Needed: the second gear in a small servo's train, which takes the motor's fast turning and hands it on more slowly. Millimetres, with z=0 at the fixed boss on which it rests.

- Axle: fixed steel pin Ø1.2.
- Driven by a 9-tooth pinion, module 0.19, 20°, shift 0.45, tip Ø2.22, axis 5.6 away, z=−0.15 to 1.35; reduction 50:9.
- Drives a 39-tooth wheel, module 0.25, 20°, tip Ø10.04, axis 6.0 away, z=1.15 to 2.25; reduction 39:9. This wheel overlaps the gear in plan and cannot sink.
- Another gear stands on its top at z=2.7; both may rise by 0.15.
- About 3,850 rpm; 4.7 mN m in a stall.
- Greased, in air from dry to damp; the meshes may not bind.
- 500,000 a year.

Damp air is the trap here. PA6 fills the fine 0.19-module teeth, but it grows by about 0.65 % in room air: 0.0065 × 4.83 = 0.03 mm on the wheel's radius. The wheel is therefore moulded at 9.66 mm across instead of 9.72 mm, and grows to size.

Wheel and pinion are one injection moulding, so no joint has to carry torque. The 50-tooth wheel is 0.8 mm thick, which leaves 0.35 mm under the overlapping wheel, or 0.2 mm when this gear rises by its end float. The nine-tooth pinion runs on to z = 2.7 mm and carries the next gear on its end. Its teeth see 4.7 / 1.06 = 4.4 N.

The bore is 1.25 mm, for 0.05 mm of running play, and leaves about 0.3 mm under the pinion's roots. The gate tears off in a dimple 0.3 mm deep under the wheel, so its stub cannot rub.

The part in build123d (millimetres):

```python
"""Gear A."""

from collections import namedtuple
from math import acos, cos, pi, radians, sin, tan
from build123d import *

BOTTOM_H = 5.4
MIDDLE_H = 11.0
WELL = 0.8
DRAFT = 0.5
LIP_DRAFT = 8
LEAD_IN = 0.15
DECK_Z = BOTTOM_H + MIDDLE_H
FLOOR_Z = DECK_Z - WELL
RUN_PLAY = 0.05
GEAR_CENTRES = 6.0
MOTOR_CENTRES = 5.6
Stage = namedtuple("Stage", "module pinion wheel angle shift pinion_d wheel_d centres")
STAGE_1 = Stage(0.19, 9, 50, 20, 0.45, 2.22, 9.72, MOTOR_CENTRES)
STAGE_2 = Stage(0.25, 9, 39, 20, 0.35, 2.9, 10.04, GEAR_CENTRES)
BACKLASH, ROOT_ROOM = 0.03, 0.06  # on exact centres; the running play adds to both
SWELL = 0.03  # gear A's nylon wheel is moulded so far under its radius, and grows to size in room air
DRY_STAGE_1 = STAGE_1._replace(centres=MOTOR_CENTRES - SWELL, wheel_d=STAGE_1.wheel_d - 2 * SWELL)
A_FACE = 0.8
B_FACE = 1.1
WHEEL_GAP, END_FLOAT, B_FLOAT = 0.2, 0.15, 0.1
A_Z = FLOOR_Z + WHEEL_GAP
B_Z = A_Z + A_FACE + END_FLOAT + WHEEL_GAP
C_Z = B_Z + B_FACE + B_FLOAT + END_FLOAT + WHEEL_GAP
A_H = C_Z - A_Z
GATE_R, GATE_PIT_D, GATE_PIT_DEPTH = 3.0, 1.2, 0.3  # under each wheel: the gate's stub stays below the face
PIN_D = 1.2
ON_BASE = (Align.CENTER, Align.CENTER, Align.MIN)


def lean(height, draft=DRAFT):
    """How far a drafted wall moves over its height."""
    return height * tan(radians(draft))


def polar(radius, angle):
    return radius * cos(angle), radius * sin(angle)


def involute(angle):
    return tan(angle) - angle


def toothed(stage, teeth, shift, tip, root):
    """Outline of an involute gear whose flanks run smoothly into full round roots; one tooth is centred on +x."""
    pressure = radians(stage.angle)
    base = stage.module * teeth / 2 * cos(pressure)
    thickness = pi / 2 + 2 * shift * tan(pressure) - BACKLASH / stage.module / 2

    def half(radius):
        return thickness / teeth + involute(pressure) - involute(acos(base / radius))

    def bottom(radius):
        """Of the round that touches both flanks of a gap at this radius."""
        across = pi / teeth - half(radius)
        slope = acos(base / radius) + across
        return radius * (cos(across) - sin(across) * (1 - sin(slope)) / cos(slope))

    foot = base
    while bottom(foot) < root:
        foot += stage.module / 200
    radii = [foot + (tip - foot) * (k / 5) ** 1.5 for k in range(6)]
    with BuildSketch(mode=Mode.PRIVATE) as outline:
        with BuildLine():
            for k in range(teeth):
                middle, gap, following = (2 * pi * (k + part) / teeth for part in (0, 0.5, 1))
                for side in (-1, 1):
                    Spline([polar(r, middle + side * half(r)) for r in radii])
                ThreePointArc(polar(tip, middle - half(tip)), polar(tip, middle), polar(tip, middle + half(tip)))
                ThreePointArc(polar(foot, middle + half(foot)), polar(root, gap), polar(foot, following - half(foot)))
        make_face()
    return outline.sketch


def pinion_outline(stage):
    return toothed(stage, stage.pinion, stage.shift, stage.pinion_d / 2, stage.centres - stage.wheel_d / 2 - ROOT_ROOM)


def wheel_outline(stage):
    """The wheel takes the shift that the centres leave for it."""
    teeth, pressure = stage.pinion + stage.wheel, radians(stage.angle)
    working = acos(stage.module * teeth / 2 * cos(pressure) / stage.centres)
    shift = (involute(working) - involute(pressure)) * teeth / (2 * tan(pressure)) - stage.shift
    return toothed(stage, stage.wheel, shift, stage.wheel_d / 2, stage.centres - stage.pinion_d / 2 - ROOT_ROOM)


def lead_in(diameter, at, up=True, size=LEAD_IN):
    """The cone that chamfers the mouth of a hole; up: the mouth opens upward."""
    plane = Plane(origin=at, z_dir=(0, 0, -1 if up else 1))
    return Solid.make_cone(diameter / 2 + size, diameter / 2 - size, 2 * size, plane)


def gate_pit():
    """The dimple under a wheel in which its gate tears off."""
    floor = GATE_PIT_D / 2 - lean(GATE_PIT_DEPTH, LIP_DRAFT)
    return Solid.make_cone(GATE_PIT_D / 2, floor, GATE_PIT_DEPTH, Plane(origin=(GATE_R, 0, 0)))


driven = DRY_STAGE_1
driving = STAGE_2
face = A_FACE
height = A_H
axle = PIN_D

with BuildPart(mode=Mode.PRIVATE) as gear:
    extrude(wheel_outline(driven), amount=face)
    extrude(pinion_outline(driving), amount=height)
    Cylinder((axle + RUN_PLAY) / 2, height, align=ON_BASE, mode=Mode.SUBTRACT)
    add(lead_in(axle + RUN_PLAY, (0, 0, 0), up=False), mode=Mode.SUBTRACT)
    add(gate_pit(), mode=Mode.SUBTRACT)

result = gear.part
```
